A nameplate goes on the front housing of a prosthetic knee, where it shows through an openwork cover.

- The housing's front is a curved nylon surface, 46.6 mm wide. It gets a flat seat 1 mm below its crown, cut to the plate's outline with 0.2 mm of gap.
- At that depth the flat can be at most 27.7 mm wide before it runs out of the curve.
- Up and down there are 63 mm between the heads of the housing's screws.
- The plate should not stand above the crown.
- No load; rain, sweat and the rub of trouser cloth.
- We need 200 a year.

The seat's width sets the plate's: 26 mm leaves 0.9 mm of flat on each side, enough for the gap. Height is free, and 19 mm suits that width.

Aluminium 5052 sheet doesn't rust and takes paint. It is cut by laser, which needs no tool and makes any outline as easily as a rectangle. So the plate narrows toward its lower edge, to 10 mm between the corner points, and its corners are rounded by 4 to 6 mm so that cloth doesn't catch on them.

The sheet is 1 mm thick, which brings the plate's face level with the crown in the middle. The housing falls away to the sides, so the plate's side edges stand about 0.8 mm proud of the curve there. A bent plate would follow it, but at the cost of a bending tool. It is glued in and has no holes.

The model, in OpenSCAD:

```openscad
// Badge.

$fn = 96;

BADGE_THICK = 1;
BADGE_SIDE = [[5, -9.5, 5], [13, 0.5, 6], [13, 9.5, 4]];

function unit(v) = v / norm(v);
function xy(c) = [c[0], c[1]];

// The points of an arc of radius r that rounds the convex corner p, counterclockwise.
function rounded(before, p, after, r) =
    let (
        back = unit(before - p),
        ahead = unit(after - p),
        half = acos(back * ahead) / 2,
        centre = p + unit(back + ahead) * r / sin(half),
        start = atan2(-back[1], -back[0]) - 90,
        turn = 180 - 2 * half,
        steps = ceil($fn * turn / 360)
    )
    [for (i = [0 : steps]) centre + r * [cos(start + turn * i / steps), sin(start + turn * i / steps)]];

// A face from convex corners [u, v, radius], counterclockwise.
module outline(corners) {
    n = len(corners);
    polygon([
        for (k = [0 : n - 1])
            each rounded(xy(corners[(k + n - 1) % n]), xy(corners[k]), xy(corners[(k + 1) % n]), corners[k][2])
    ]);
}

// The outline of one side's corners and their mirror image.
module symmetric(side) {
    outline(concat(side, [for (k = [len(side) - 1 : -1 : 0]) [-side[k][0], side[k][1], side[k][2]]]));
}

module badge_outline() {
    symmetric(BADGE_SIDE);
}

module badge() {
    linear_extrude(height = BADGE_THICK) badge_outline();
}

badge();
```
